- Keeps loose wires off a turning encoder ring in a robot wrist joint, and anchors the wires on the joint's fixed side.
- Datum: underside z = 0, joint axis z, side port at 0°.
- It rests on three M3 standoffs on a 60 mm circle at 60, 180 and 300°. Longer standoffs screw in from above.
- Encoder ring: 30 mm across, below; its hub ends at z = -1.
- Two wire pairs rise from a 9 mm bore on the axis, where they twist up to a full turn either way. Two more leave beside the port, about 30 mm out. Each bundle needs a place for a cable tie.
- Plugs on the board below are pulled upward at 30, 84, 112, 160, 270 and -25°, 19 to 29 mm out.
- Brake solenoid: 12 mm across, at 210°, 22 mm out. It stands up past the part, to z = 11 with its knob.
- The wires' pull is light.
- 9,000 a year.

The part has to cover the ring yet leave the plugs and the solenoid free, so it is a 29 mm hub with three arms 7 mm wide, not a full disc. I stamp it from 1 mm stainless sheet: it needs no coating that could flake onto the encoder, and blanking and bending suit 9,000 a year.

The standoffs above clamp it through 3.4 mm holes, so it needs no screws of its own.

Two tongues are bent up 9 mm for the cable ties. One is cut from the 14 mm window over the axle and stands 3 mm from the axis, so the wires go almost straight down the bore. The other stands 29.5 mm out at the port. Each is 5 mm wide with a 6 mm head, which keeps the tie from slipping off. The wires then twist below the tie, and the plugs feel nothing.

The part in CadQuery (millimetres):

```python
"""Small encoder guard."""

from math import cos, radians, sin
import cadquery as cq

CLEARANCE = {3: 3.4, 4: 4.5, 5: 5.5, 6: 6.6, 8: 8.5}
GUARD_T, GUARD_ARM_W = 1, 7
TONGUE_W, TONGUE_H, TONGUE_HEAD, TONGUE_BEND_R, TONGUE_AT = 5, 9, (6, 1.5), 1, 270  # the guard's tongues for cable ties

cap_screw_r, cap_posts = 30, (60, 180, 300)
axle_bore = 5
tongues = (3, 29.5)
ring_r = 15


def polar(r, angle):
    return (r * cos(radians(angle)), r * sin(radians(angle)))


def spoked_outline(hub_r, hub_round, arms):
    """Corners (x, y, radius) of a hub with arms. arms: for each angle, the corners of one side from root to tip."""
    corners, angles = [], sorted(arms)
    for a, following in zip(angles, [*angles[1:], angles[0] + 360]):
        corners += both_sides(arms[a], a)
        if following - a > 60:
            corners.append((*polar(hub_r + 1, (a + following) / 2), hub_round))
    return corners


def both_sides(side, angle):
    """Corners and their mirror images about a ray."""
    corners = [(x, -y, radius) for x, y, radius in side] + side[::-1]
    c, s = polar(1, angle)
    return [(x * c - y * s, x * s + y * c, radius) for x, y, radius in corners]


def rounded_outline(corners):
    points = [cq.Vector(x, y, 0) for x, y, _ in corners]
    sketch = cq.Sketch().face(cq.Wire.makePolygon(points, close=True))
    for x, y, radius in corners:
        if radius:
            sketch.vertices(cq.selectors.NearestToPointSelector((x, y, 0))).fillet(radius).reset()
    return sketch


def guard_outline():
    hub_r = ring_r - 0.5
    arms = {a: [(hub_r, GUARD_ARM_W / 2, 3), (cap_screw_r + 3.6, GUARD_ARM_W / 2, 3)] for a in cap_posts}
    arms[0] = [(hub_r, TONGUE_W / 2, 3), (outer, TONGUE_W / 2, 0)]
    return spoked_outline(hub_r, 12, arms)


def guard_window():
    half = axle_bore + 2
    return both_sides([(-half, half, 3), (half, half, 3), (half, TONGUE_W / 2, 0.5), (inner, TONGUE_W / 2, 0)], TONGUE_AT)


def tie_tongue():
    """Bent up from a root that points along x; its head keeps the tie on."""
    bend = TONGUE_BEND_R + GUARD_T
    neck = TONGUE_H - TONGUE_HEAD[1]
    side = [
        (bend, TONGUE_W / 2, 0),
        (neck, TONGUE_W / 2, 0),
        (neck, TONGUE_HEAD[0] / 2, 0.4),
        (TONGUE_H, TONGUE_HEAD[0] / 2, 1),
    ]
    upright = (
        cq.Workplane("YZ", origin=(TONGUE_BEND_R, 0, 0))
        .placeSketch(rounded_outline(both_sides(side, 90)))
        .extrude(GUARD_T)
    )
    return (
        cq.Workplane("YZ")
        .rect(TONGUE_W, GUARD_T, centered=(True, False))
        .revolve(90, (0, bend, 0), (-1, bend, 0))
        .union(upright)
    )


# The radii at which the bends start: of the tongue over the axle, and of the one at the port.
inner = tongues[0] + TONGUE_BEND_R + GUARD_T
outer = tongues[1] - TONGUE_BEND_R - GUARD_T

window = cq.Workplane("XY").placeSketch(rounded_outline(guard_window())).extrude(GUARD_T)
screw_holes = (
    cq.Workplane("XY")
    .pushPoints([polar(cap_screw_r, a) for a in cap_posts])
    .circle(CLEARANCE[3] / 2)
    .extrude(GUARD_T)
)
port_tongue = tie_tongue().translate((outer, 0, 0))
axle_tongue = (
    tie_tongue()
    .rotate((0, 0, 0), (0, 0, 1), 180)
    .translate((inner, 0, 0))
    .rotate((0, 0, 0), (0, 0, 1), TONGUE_AT)
)

result = (
    cq.Workplane("XY")
    .placeSketch(rounded_outline(guard_outline()))
    .extrude(GUARD_T)
    .cut(window)
    .cut(screw_holes)
    .union(port_tongue)
    .union(axle_tongue)
)
```
